When a tine of a scrap grab swings fully open, its root must come to rest against the body, and this part takes that push. Measured from the axis of the body's 300 mm column, the tine's root face arrives at 252 mm; it is about 125 mm wide and 30 mm high, an unmachined casting face that falls away by 1.2° to each side of its middle, centred 103 mm above the tine's pivot, between two steel cheeks whose inner faces are 174 mm apart. The opening cylinder pulls 107 kN at an arm of 200 mm about the pivot, many times an hour, outdoors; 400 are needed a year.

The cylinder's moment, 107 kN × 200 mm, is met about 105 mm above the pivot, so the root pushes with some 204 kN towards the column. A flat plate lying in line with that push works in compression and needs no bracket.

It is laser cut from 20 mm S355. The back is cut to a 150 mm radius to lie on the column, the sides fill the 174 mm between the cheeks, and the straight front edge stands at 252 mm. All three inner edges can then be welded, and the plate also ties the cheeks together.

At 20 mm the plate stays within the root's 30 mm face with room for welding error. The root touches in the middle first. At the plate's yield of 345 MPa, 204,000/(20 × 345) = 30 mm of width carries the push, so the front edge beds in by about 0.3 mm there and then holds.

The part in build123d (millimetres):

```python
"""Stop plate. X points out from the column's axis to the tine; Z = 0 is the underside, 95 mm above the tine's pivot."""

from math import sqrt
from build123d import *

PIVOT = (250, 535)
COLUMN_D = 300
COLUMN_R = COLUMN_D / 2
CHEEK_GAP = 174
CHEEK_IN = CHEEK_GAP / 2
CHEEK_BACK = sqrt(COLUMN_R ** 2 - CHEEK_IN ** 2) - PIVOT[0]
STOP_T, STOP_REACH = 20, 252


def outline(points):
    """A face through the points. One with a third number is reached by an arc of that radius, which turns left if it is positive."""
    edges = []
    for a, b in zip(points, [*points[1:], points[0]]):
        start, end = Vector(*a[:2]), Vector(*b[:2])
        if len(b) == 2:
            edges.append(Edge.make_line(start, end))
            continue
        chord = end - start
        rise = abs(b[2]) - sqrt(max(b[2] ** 2 - chord.length ** 2 / 4, 0))
        right = Vector(chord.Y, -chord.X).normalized() * (1 if b[2] > 0 else -1)
        edges.append(Edge.make_three_point_arc(start, (start + end) / 2 + right * rise, end))
    face = Face(Wire(edges))
    return face if face.normal_at().Z > 0 else -face


def stop_outline():
    back = CHEEK_BACK + PIVOT[0]
    return outline([(back, -CHEEK_IN, -COLUMN_R), (STOP_REACH, -CHEEK_IN), (STOP_REACH, CHEEK_IN), (back, CHEEK_IN)])


with BuildPart() as plate:
    extrude(stop_outline(), STOP_T)

result = plate.part
```
